The carriage of a belt-driven linear axis has an open pocket in each end face, with the belt's tensioning screws inside, and this part closes it; 900 a year. Measured down from the top of the end face at its middle, and out from that middle, the face is 60 mm wide, its top stands 0.5 mm higher from ±19 mm outward, and its wings end 12.5 mm down at ±17.7 mm, falling to 15 mm at the edges; the belt runs out between them, 16.4 mm down; two M3 threads sit 7 mm down at ±14 mm, and the pocket is 20.6 mm wide. The axis body passes underneath, 13.7 mm down at ±18.3 mm and 16 mm down at its edges, and at the end of the stroke 35 mm are free ahead of the end face, up to where the axis's end block rises into the wings' way. The carriage can run on by up to 10 mm before it meets a rubber buffer. The part carries no working load, but it leads the carriage at up to 2 m/s where hands may reach when the machine is being set.

Because this is the leading edge of a moving carriage, I give it a sloped nose instead of a square end. It is 13 mm long, which leaves 22 mm at the end of the stroke and 12 mm where the carriage meets its buffer. Both are less than the 25 mm that a finger needs, so the nose can crush one against the end block: the machine needs a guard there, and with the guard open the axis may only creep under a hold-to-run control. The top slopes down from 5.5 mm ahead of the carriage, with a 5 mm radius at the break, and a facet takes off each front corner. The slope ends at a front 4 mm high, because a front of only 1 mm with sharp edges can cut a hand at 2 m/s. All round the front and along the facets the edges are rounded to 1.5 mm, and along the sides to 0.5 mm. The screws' counterbores reach down to z = 69.5, so they cut 1.5 mm into the front's upper edge; their mouths are rounded to 0.5 mm too.

The underside follows the carriage's own outline, so it clears the body by at least 1 mm. The back is flat and covers the pocket's upper part.

Two M3 screws hold it. Their heads sit in 6 mm counterbores with 4 mm of metal beneath, which puts them below the slope. I mill it from 6061-T6 with the nose up, so that a ball cutter reaches slope, facets and rounded edges in one clamping.

CAD program (CadQuery, mm):

```python
"""End piece. Its back is at y = 0 and its nose points to -y; z counts up from the axis body's underside, so the end face's top is at z = 79.5 in the middle."""

import math
import cadquery as cq

WIDTH = 60
HALF = WIDTH / 2
FACE_Z = 80
FACE_RELIEF = 0.5
SKIRT_Z, ROOF_Z = 64.5, 67
KEEL_HALF = 17.7
END_L, END_TOP, END_TIP_Z, END_ROUND = 13, 5.5, 71, 5
END_EDGE, END_BREAK = 1.5, 0.5  # radii of the leading edges, and of those along the sides and at the counterbores' mouths
END_CORNER_TOP, END_CORNER_FOOT, END_CORNER_X = 2, 11, 20
END_SCREW_X, END_SCREW_Z, END_SCREW_GRIP = 14, 72.5, 4
CLEARANCE = {3: 3.4, 4: 4.5, 5: 5.5, 6: 6.6, 8: 9}
SIDES = (-1, 1)


def both_halves(half):
    return half + [(-x, y) for x, y in reversed(half) if x]


END_SECTION = both_halves([(KEEL_HALF, ROOF_Z), (HALF, SKIRT_Z), (HALF, FACE_Z - FACE_RELIEF)])

top = FACE_Z - FACE_RELIEF
nose = (
    cq.Workplane("YZ")
    .polyline([(0, SKIRT_Z), (0, top), (-END_TOP, top), (-END_L, END_TIP_Z), (-END_L, SKIRT_Z)])
    .close()
    .extrude(HALF, both=True)
    .edges(cq.selectors.NearestToPointSelector((0, -END_TOP, top)))
    .fillet(END_ROUND)
)
part = nose.intersect(cq.Workplane("XZ").polyline(END_SECTION).close().extrude(END_L))

for side in SIDES:  # corner facets
    a = cq.Vector(side * HALF, -END_CORNER_TOP, top)
    b = cq.Vector(side * HALF, -END_CORNER_FOOT, SKIRT_Z)
    c = cq.Vector(side * END_CORNER_X, -END_L, END_TIP_Z)
    facet = cq.Plane(a, b - a, (c - a).cross(b - a) * side)
    part = part.cut(cq.Workplane(facet).rect(2 * WIDTH, 2 * WIDTH).extrude(HALF))

# edges that can meet a hand: round the front and along the facets, then along the sides
part = (
    part.edges()
    .filter(
        lambda e: e.Center().y < 0.1 - END_L
        or (e.Center().y < -0.1 and END_CORNER_X < abs(e.Center().x) < HALF - 0.1)
    )
    .fillet(END_EDGE)
)
part = (
    part.edges()
    .filter(lambda e: e.Center().y < -0.1 and abs(e.Center().x) > HALF - 0.01)
    .fillet(END_BREAK)
)

# the cut starts 1 mm ahead of the front, as the counterbores break through its upper edge
part = (
    part.copyWorkplane(cq.Workplane("XZ", origin=(0, -END_L - 1, 0)))
    .pushPoints([(side * END_SCREW_X, END_SCREW_Z) for side in SIDES])
    .cboreHole(CLEARANCE[3], 6, END_L + 1 - END_SCREW_GRIP, END_L + 1)
)
part = (
    part.edges()
    .filter(
        lambda e: e.geomType() != "LINE"
        and e.Center().y < -END_SCREW_GRIP - 1
        and math.hypot(abs(e.Center().x) - END_SCREW_X, e.Center().z - END_SCREW_Z) < 3.1
    )
    .fillet(END_BREAK)
)

result = part
```
